The start button on our robot's handle needs a lit surround that shows blue or red. Measure down from the handle's top face, on the button's axis.

The handle's roof is 2.2 mm thick, with a square opening of 22.2 mm and 6.3 mm corners. Inside, the handle is 27 mm wide. The button is 19.2 mm square with 4.8 mm corners and moves 1.7 mm down. A 22 mm square flange at its foot must stop against your part 4 mm below the top face; a soft key pushes it up lightly. The lamps sit on a board 9 mm below the top face.

Fingers press on the surround, and spray reaches it. We need 30,000 a year.

The part has to carry light up past the button, fill the opening and stop the button's flange. Polycarbonate passes light and stands up to fingers; injection moulding gives the stepped square in one shot.

The neck is 22 mm square, 0.1 mm clear of the opening on each side, and ends level with the handle. Below the roof it widens to a 25 mm flange, 1.8 mm thick. That leaves a 1.4 mm ledge all round to bond to the roof and puts the underside at 4 mm, where the button stops.

The bore starts at 19.7 mm and follows the button's taper, so the gap stays near 0.25 mm. The visible band is about 1.15 mm wide. Since the button's flange is only 22 mm square, a 1.5 mm border of the ring's underside stays open to the lamps. That border lies outside the 22 mm neck and under the roof, so light has to turn inward to reach the visible band. Clear polycarbonate would leave much of the band dark: mould the ring in a light-diffusing grade, and check its brightness over the lamps before ordering the 30,000.

The model, in CadQuery:

```python
"""Light ring. z points up along the button's axis, and the handle's top face lies at z = 110."""

import cadquery as cq

WALL = 2.2  # housing wall
DRAFT = 1  # outer walls
RIB_DRAFT = 0.6  # ribs, bosses and bores
TOP_Z = 110
BUTTON_W = 19.2
BUTTON_R = 4.8
RING_W = 22
RING_FLANGE = 25
RING_Z = 106


def oblong(width, length, radius):
    return cq.Sketch().rect(width, length).vertices().fillet(radius)


def tapered(sketch, z0, z1, draft=RIB_DRAFT):
    """The sketch at z0, narrowing toward z1."""
    return cq.Workplane("XY", origin=(0, 0, z0)).placeSketch(sketch).extrude(z1 - z0, taper=draft)


result = (
    tapered(oblong(RING_FLANGE, RING_FLANGE, BUTTON_R + 2), RING_Z, TOP_Z - WALL, DRAFT)
    .union(tapered(oblong(RING_W, RING_W, BUTTON_R + 1.4), TOP_Z - WALL, TOP_Z, DRAFT))
    .cut(tapered(oblong(BUTTON_W + 0.5, BUTTON_W + 0.5, BUTTON_R + 0.25), RING_Z, TOP_Z))
)
```
